Datum: the floor under the robot's centre; x forward, y left, z up, in mm.

- Job: cover the front half of a round floor robot, yield 4 mm rearward on contact and trip two light barriers.
- Wall behind: radius 157 about x = -4.5 at z = 20, leaning in 1.5°.
- Above: deck at z = 74.6; a fixed top panel of radius 148 has its underside at z = 77.
- Deck slots, 9.6 long in x: 6.2 wide round (129, ±54), 7.6 wide round (81, ±114). Their lower faces are at z = 68.2.
- Two more pairs of slots go through the deck: x = 117.7 to 126.3, 3.2 wide, at y = ±68 in front of the springs; x = 104.7 to 116.3, 3.6 wide, at y = ±88 over the light barriers.
- Two springs along x at y = ±68, z = 71.3, front ends at x = 122; 1 N each at rest, 1.7 N pressed.
- Light barriers: slots 3.6 wide at y = ±88, open forward from x = 108.5, z = 61 to 69.
- Stay at least 16 above the floor, to pass sills.
- A 2.7 kg robot at 0.3 m/s may drive it onto its stop.
- 50,000 a year.

The bumper needs a broad skin outside and several small features inside, all in one piece, so I injection-mould it in ABS.

The skin is 2 mm thick, leans 1.5° for draft and runs from z = 18 to 78.7. A lip 1.9 mm thick turns inward between deck and panel, with 0.2 mm below it and 0.3 mm above. It reaches radius 139, so it stays 9 mm under the panel's rim and no gap shows.

Everything else hangs from that lip and draws in one direction:

- Four posts pass through the deck slots and end at z = 68, 0.2 mm below the slots' faces. Washer-head screws therefore clamp the posts and leave the bumper free to slide.
- Two blades, 2 mm thick, meet the springs. Their lower edges are bevelled, to slip down in front of springs already in place.
- Two flags start 0.5 mm ahead of the light barriers and enter them by 3.5 mm at full travel.

A slide in the mould forms the upright ends.

The part in CadQuery (millimetres):

```python
"""Bumper."""

from math import radians, tan
import cadquery as cq

WALL = 2
DRAFT = 0.6
SKIN_DRAFT = 1.5
CORNER_R = WALL / 2
PILOT = 2.05
BOSS = 5.6
BUMPER_R = 160
BUMPER_Z = 18
DECK_Z = 74.6
TOP_Z = 79
PANEL_Z = TOP_Z - WALL
BUMPER_END_X = -7
LIP_R = 139
TAB_X, TAB_Y, TAB_Z, TAB = 122, 68, 71.3, (4, 2, 4)  # the blade: long, thick, and below the spring's axis
BUMPER_POSTS = [(131, 54), (83, 114)]
POST_Z = 68
FLAG_X, FLAG_L, FLAG_Y = 109, 7, 88
BUMP_Z = 67


def mirrored(points):
    return [(x, s * y) for s in (1, -1) for x, y in points]


def bumper_r(z):
    return BUMPER_R - (z - BUMPER_Z) * tan(radians(SKIN_DRAFT))


lip, top, blade_end = DECK_Z + 0.2, TOP_Z - 0.3, TAB_Z - TAB[2]

profile = [
    (BUMPER_R - WALL, BUMPER_Z),
    (BUMPER_R, BUMPER_Z),
    (bumper_r(top), top),
    (154.8, top),
    (152.3, PANEL_Z - 0.3),
    (LIP_R, PANEL_Z - 0.3),
    (LIP_R, lip),
    (153, lip),
    (155.3, top - WALL),
    (bumper_r(top - WALL) - WALL, top - WALL),
]
section = cq.Sketch().polygon(profile + profile[:1])
for k, r in ((2, 1.6), (4, CORNER_R), (9, CORNER_R)):
    section = section.reset().vertices(cq.NearestToPointSelector(profile[k])).fillet(r)
section.reset()

bumper_end = (
    cq.Workplane("XY", origin=(0, 0, BUMPER_Z - 1))
    .moveTo((BUMPER_END_X + 1.2 - 200) / 2, 0)
    .rect(BUMPER_END_X + 1.2 + 200, 400)
    .extrude(TOP_Z - BUMPER_Z + 2, taper=1)
)
bumper = (
    cq.Workplane("XZ")
    .placeSketch(section)
    .revolve(200, (0, 0, 0), (0, 1, 0))
    .rotate((0, 0, 0), (0, 0, 1), -100)
    .cut(bumper_end)
)

# posts that screws hold under the deck, blades for the springs, and sensor flags
under_lip = cq.Workplane("XY", origin=(0, 0, lip))
posts = mirrored(BUMPER_POSTS)
post_heads = under_lip.pushPoints(posts).circle((BOSS + 2) / 2).extrude(PANEL_Z - 0.3 - lip)
post_stems = under_lip.pushPoints(posts).circle((BOSS + 0.12) / 2).extrude(POST_Z - lip, taper=DRAFT)
pilots = (
    cq.Workplane("XY", origin=(0, 0, POST_Z))
    .pushPoints(posts)
    .circle(PILOT / 2)
    .extrude(PANEL_Z - POST_Z)
)
blades = (
    under_lip.pushPoints(mirrored([(TAB_X + (TAB[0] - 0.04) / 2, TAB_Y)]))
    .rect(TAB[0] + 0.04, TAB[1])
    .extrude(blade_end - lip, taper=DRAFT)
)
blade_bevel = (
    cq.Workplane("XZ")
    .polyline([(TAB_X - 1, blade_end + 2.2), (TAB_X + 1.2, blade_end), (TAB_X - 1, blade_end)])
    .close()
    .extrude(TAB_Y + 3, both=True)
)
flags = (
    under_lip.pushPoints(mirrored([(FLAG_X + FLAG_L / 2, FLAG_Y)]))
    .rect(FLAG_L, 2.1)
    .extrude(BUMP_Z - 4 - lip, taper=DRAFT)
)

result = (
    bumper.union(post_heads)
    .union(post_stems)
    .cut(pilots)
    .union(blades)
    .cut(blade_bevel)
    .union(flags)
)
```
